A drawer in a washbasin cabinet has a gap in its rear wall, so that it can pass the drain. This part closes the rear to the left of that gap. Measure across from the left drawer wall's inner face and up from the box's underside.

The drawer wall takes a connector bolt at height 70 and 8 mm dowels at 38 and 102, on this part's mid-plane. The drain's bottle trap is 66 mm across at its widest and centred at 305, and it passes through the gap whenever the drawer opens; stay 10 mm clear of it. A plastic guard round the drain lies on the front face from 204 to 240, with 6.3 mm screws at 218, heights 38 and 102, reaching about 10 mm in. The 8 mm drawer bottom, with its underside at height 10, enters the front face by 6 mm.

There is 139 mm of height, and 24 mm of depth before the water valves' clearance. The bottom brings about 50 N here. 10,000 a year, in damp air.

Held at one end only, this board works as a short bracket. With 50 N at its middle, the joint sees 50 × 120 = 6,000 N·mm. The cam bolt, 70 mm above the lower edge, takes that as 86 N of pull, and the two dowels carry the shear.

I make it from 16 mm moisture-resistant MDF, melamine-faced, 240 mm long and 120 mm high. It ends flush with the guard's wing, 32 mm from the trap at its widest.

A groove 8.5 mm wide and 6.5 mm deep runs the full length of the front face and holds the drawer bottom. The cam pocket opens on the same face, 34 mm from the end, so it can be reached from inside the drawer. Two 5 mm pilots, 12.5 mm deep, take the guard's screws 22 mm from the free end. The guard then ties that end to the rest of the drawer. Tape covers the top edge.

CAD program (CadQuery, mm):

```python
"""Left short back."""

import cadquery as cq

T = 16
CABINET_W = 700
INNER_W = CABINET_W - 2 * T
IN_GROOVE, GROOVE_PLAY = 6, 0.5
GROOVE_DEPTH = IN_GROOVE + GROOVE_PLAY
GRID = 32
CAM_D, CAM_DEPTH, CAM_REACH, CAM_BORE = 15, 12.5, 34, 28
DOWEL_D = 8
DOWEL_BORE = 21
PILOT_D, PILOT_DEPTH = 5, 12.5  # for cam bolts and Euro screws
RUNNER_GAP = 13  # the runner takes 12.7 to 13.5
BOX_W, BOX_H, BOX_CAM_Z = INNER_W - 2 * RUNNER_GAP, 120, 70
BOX_INNER_W = BOX_W - 2 * T
FLOOR_Z, FLOOR_T = 10, 8
FLOOR_GROOVE_Z = FLOOR_Z + (FLOOR_T + GROOVE_PLAY) / 2
RECESS_W = 130
SHORT_BACK_W = (BOX_INNER_W - RECESS_W) / 2
TRAP_WALL_HOLES = [(-87, z) for z in (20, 84)]

length = SHORT_BACK_W
center_x = -(RECESS_W + length) / 2  # from the middle of the drawer
front = cq.Workplane("XZ", origin=(0, -T, 0))
end = cq.Workplane("YZ", origin=(-length / 2, 0, 0))

# The board's origin is the middle of its lower rear edge
panel = cq.Workplane("XY").box(length, T, BOX_H, centered=(True, False, False)).translate((0, -T, 0))

# Euro screws of the trap wall
panel = (
    panel.copyWorkplane(front)
    .pushPoints([(x - center_x, FLOOR_Z + FLOOR_T + z) for x, z in TRAP_WALL_HOLES])
    .hole(PILOT_D, PILOT_DEPTH)
)

# Cam, its bolt and the dowels
panel = (
    panel.copyWorkplane(front)
    .pushPoints([(CAM_REACH - length / 2, BOX_CAM_Z)])
    .hole(CAM_D, CAM_DEPTH)
)
panel = (
    panel.copyWorkplane(end)
    .pushPoints([(-T / 2, BOX_CAM_Z)])
    .circle(DOWEL_D / 2)
    .cutBlind(CAM_BORE)
)
panel = (
    panel.copyWorkplane(end)
    .pushPoints([(-T / 2, BOX_CAM_Z - GRID), (-T / 2, BOX_CAM_Z + GRID)])
    .circle(DOWEL_D / 2)
    .cutBlind(DOWEL_BORE)
)

# Groove for the drawer bottom
groove = (
    cq.Workplane("XY")
    .box(length, GROOVE_DEPTH, FLOOR_T + GROOVE_PLAY)
    .translate((0, GROOVE_DEPTH / 2 - T, FLOOR_GROOVE_Z))
)

result = panel.cut(groove)
```
